Please design the floor panel of a living-room cabinet case, 300 a year. Datum: middle of the width (x), finished case front (y).

- Two 18 mm sides stand on it, outer faces at x = ±499, and an 18 mm divider at x = 0. Dowels 6 x 30 locate them at x = 0 and ±490, y = 50, 150, 250 and 350, each entering the uprights by up to 19.
- A 7 mm front strip covers its front edge. The case ends at y = 400.
- The back panel, 6 thick and 976 wide, has its front face at y = 384 and reaches 7 below the floor surface.
- Door catches: 3 x 16 screws through 3 mm feet at x = ±41 and ±79, y = 29.
- Underneath are 12 mm strips with 3.5 x 25 screws at (±280, 36), (±280, 364), (±464, 110) and (±464, 290). Nut flanges, 19 across and 1.5 high, stand above the strips at x = 0 and ±420, y = 36 and 364.

The uprights bring down 600 N of goods. The inside shows.

The panel must locate a lot of neighbours from both faces, so I choose 18 mm MDF, routed from the inside, then turned over once and painted. It measures 998 x 393, which leaves the front 7 mm for the strip.

Dowel holes are 6.1 mm across and 12 deep. With 19 in the upright that makes 31 for a 30 mm dowel, so there is room for glue, and 6 mm of board remains below. The back sits in a groove 6.5 wide and 8 deep. The groove stops 6.75 mm short of each end, so it never breaks out of the panel's ends, and its round ends are what the cutter leaves.

The catch pilots are 2 x 14 for 13 mm of screw. From below, the strip screws get 2.5 x 14.5 pilots, which leave 3.5 mm under the visible floor. Six pockets, 22 across and 2 deep, clear the nut flanges so that the strips lie flat against the panel.

The part in CadQuery (millimetres):

```python
"""Bottom."""

import cadquery as cq

WIDTH = 1000
DEPTH = 400
BOLT_X = (-420, 0, 420)
TEE_POCKET, TEE_DEEP = 22, 2  # room for the flanges of the nuts in the strips below
SPACER_INSET = 6
SPACER_W = 60
SPACER_LONG_PITCH = 560
SPACER_SHORT_PITCH = 180
SPACER_MID = SPACER_INSET + SPACER_W / 2
BOARD = 18
VENEER_T = 1
LIPPING_T = 7  # solid wood on the front edges
DOWEL_HOLE = 6.1
DOWEL_IN_FACE = 12
DOWEL_Y = (50, 150, 250, 350)
BACK_Y = 384
GROOVE_W = 6.5
GROOVE_DEEP = 8
CASE_W = WIDTH - 2 * VENEER_T
CLEAR_W = CASE_W - 2 * BOARD
BAY = (CLEAR_W - BOARD) / 2
DECK_GROOVE = CLEAR_W + 2 * GROOVE_DEEP + GROOVE_W
FACING_T = 1
DOOR_T = BOARD + FACING_T
CATCH_X = 60
CATCH_PITCH = 38
CATCH_DEEP = 15
POLE_PROUD = 1
STRIKE_T = 1.5
POLE_Y = DOOR_T + STRIKE_T
CATCH_Y = POLE_Y + POLE_PROUD + CATCH_DEEP / 2
PILOT = (2.5, 14.5)
SMALL_PILOT = (2, 14)
BOTH = (-1, 1)
DECK_DOWELS = [(n * (BAY + BOARD), y) for n in (-1, 0, 1) for y in DOWEL_Y]
CATCH_HOLES = [(s * CATCH_X + t * CATCH_PITCH / 2, CATCH_Y) for s in BOTH for t in BOTH]
BOLTS = [(x, y) for y in (SPACER_MID, DEPTH - SPACER_MID) for x in BOLT_X]
SPACER_HOLES = [(s * SPACER_LONG_PITCH / 2, y) for y in (SPACER_MID, DEPTH - SPACER_MID) for s in BOTH] + [
    (s * (WIDTH / 2 - SPACER_MID), (DEPTH + t * SPACER_SHORT_PITCH) / 2) for s in BOTH for t in BOTH]


def make_top():
    return (
        cq.Workplane("XY", origin=(0, LIPPING_T, 0))
        .box(CASE_W, DEPTH - LIPPING_T, BOARD, centered=(True, False, False))
        .copyWorkplane(cq.Workplane("XY", origin=(0, 0, BOARD)))
        .pushPoints([(0, BACK_Y + GROOVE_W / 2)])
        .slot2D(DECK_GROOVE, GROOVE_W)
        .cutBlind(-GROOVE_DEEP)
        .pushPoints(DECK_DOWELS)
        .hole(DOWEL_HOLE, DOWEL_IN_FACE)
        .pushPoints(CATCH_HOLES)
        .hole(*SMALL_PILOT)
    )


bottom = (
    make_top()
    .copyWorkplane(cq.Workplane("XY"))
    .pushPoints(BOLTS)
    .circle(TEE_POCKET / 2)
    .cutBlind(TEE_DEEP)
    .pushPoints(SPACER_HOLES)
    .circle(PILOT[0] / 2)
    .cutBlind(PILOT[1])
)

result = bottom
```
